Between a robot's wrist and its gripper sits this adapter, which lets the gripper be taken off without opening it. Above is a 51 mm flange, 3 mm thick, with a pilot 9.8 mm across and 2 mm long and eight countersunk holes for M2.5 on a 40 mm circle, the first 22.5° from the gripper's narrow direction; below is the gripper's frame, a 15 × 30 mm block with two M3 threads in its top, 10.5 mm each side of the centre along its long direction. The jaws can be pushed sideways with 39 N at 166 mm below the flange, and two adapters are made a year.

Both sets of screws go in from above and their patterns lie clear of each other, so a plain disc can join them. I laser-cut it from 4 mm aluminium at the flange's own 51 mm diameter, then drill and tap it.

The frame goes on first, with two M3 countersunk screws from above. Their heads sink below the face, and the flange then lies flat over them. Eight M2.5 threads go right through for the flange's screws, which engage by 3 mm. Undoing those eight frees the complete gripper, once its motor's lead is unplugged and the lead's tie unscrewed from the frame.

The hard case is a push across the frame's 15 mm side: 39 N × 162 mm over a 7.5 mm lever is 840 N, or 420 N on each M3 screw, which it carries easily. The 10 mm centre hole takes the pilot, so the screws do not have to centre the gripper.

The model, in CadQuery:

```python
"""Gripper disc."""

import cadquery as cq

CLEARANCE = {1.6: 1.8, 2: 2.4, 2.5: 2.9, 3: 3.4, 4: 4.5, 5: 5.5, 6: 6.4}
FLAT_HEAD = 2.24  # times the thread
FLANGE_D = 51
FLANGE_SCREW_R = 20
FLANGE_PILOT = (10, 2)
DISC_T = 4

FLANGE_SCREW_D = 2.5
FRAME_SCREW_D = 3

disc = (
    cq.Workplane("XY")
    .circle(FLANGE_D / 2)
    .extrude(-DISC_T)
    .faces(">Z")
    .workplane()
    .hole(FLANGE_PILOT[0])
    .faces(">Z")
    .workplane()
    .polarArray(FLANGE_SCREW_R, 22.5, 360, 8)
    .hole(FLANGE_SCREW_D)
    .faces(">Z")
    .workplane()
    .pushPoints([(0, 10.5), (0, -10.5)])
    .cskHole(CLEARANCE[FRAME_SCREW_D], FLAT_HEAD * FRAME_SCREW_D, 90)
)

result = disc
```
